On this valve a fitter cures a weeping stem by tightening one nut with a spanner, the handwheel still on. Please design that nut, for 20,000 valves a year in damp plant rooms.

It screws on an upright neck. Count heights from the neck's top end. The neck is threaded M22 x 1 for 15 mm down from there, and a 29 mm boss begins at 18 mm down. The nut presses on a loose gland, whose 20 mm flange has its top at 4.5 mm up when new. It must be able to follow the gland down by 2.5 mm.

A 12.9 mm stem turns through it. The handwheel's hub is at 24 mm up, and the spanner has to get in below that. At the 30 bar test the gland pushes back with about 290 N, on top of what squeezing the packing takes.

Hexagon bar gives the spanner flats for nothing, so the nut is sawn from C360 brass, 27 mm across flats. It is bored and threaded from below, then turned round for the crown.

The thread is 11.5 mm deep. When new, 9 mm of it is on the neck, and the remaining 2.5 mm is the travel for tightening. Above it, a 21 mm bore takes the gland's flange and ends at 13.5 mm, where a 3.5 mm roof does the pressing. The hole in the roof is 13.5 mm and clears the stem by 0.3 mm all round.

The wall over the thread is 2.5 mm at the flats. The hexagon is only 9 mm high, and above it the nut is a round crown.

New, its top is 8 mm above the neck, so 16 mm stays free under the hub for the spanner.

CAD program (FreeCAD, mm):

```python
"""Gland nut. Origin on its lower face, which is 9 mm below the neck's top end when new."""

import math

import FreeCAD as App
import Part
from FreeCAD import Vector

NECK_THREAD = (22, 1)
PLAY = 0.1
LEAD_IN = 0.8
CAP_FLATS, CAP_HEX_H, CAP_H, CAP_HOLE = 27, 9, 17, 13.5
CAP_CORNERS, CAP_BEVEL, CROWN_FALL = 32, 1.7, 1.2
CAP_DEPTH, CAP_L = 13.5, 11.5


def minor(thread):
    """Bore under a metric inside thread."""
    return thread[0] - thread[1]


def lathed(*points):
    """A straight-sided half section in the XZ plane, revolved."""
    outline = Part.makePolygon([Vector(x, 0, z) for x, z in points + points[:1]])
    return Part.Face(outline).revolve(Vector(0, 0, 0), Vector(0, 0, 1), 360)


r, corner = CAP_FLATS / 2 - PLAY, CAP_CORNERS / 2
hex_r = CAP_FLATS / 2 / math.cos(math.pi / 6)
corners = [Vector(hex_r * math.cos(i * math.pi / 3), hex_r * math.sin(i * math.pi / 3), 0) for i in range(6)]
nut = Part.Face(Part.makePolygon(corners + corners[:1])).extrude(Vector(0, 0, CAP_H))
nut = nut.common(lathed((0, 0), (r, 0), (corner, LEAD_IN), (corner, CAP_HEX_H - CAP_BEVEL), (r, CAP_HEX_H), (r, CAP_H - CROWN_FALL),
                        (CAP_HOLE / 2 + 1, CAP_H), (0, CAP_H)))
nut = nut.cut(Part.makeCylinder(NECK_THREAD[0] / 2, CAP_L))
nut = nut.cut(Part.makeCylinder(minor(NECK_THREAD) / 2, CAP_DEPTH))
nut = nut.cut(Part.makeCylinder(CAP_HOLE / 2, CAP_H))

result = nut
Part.show(result)
```
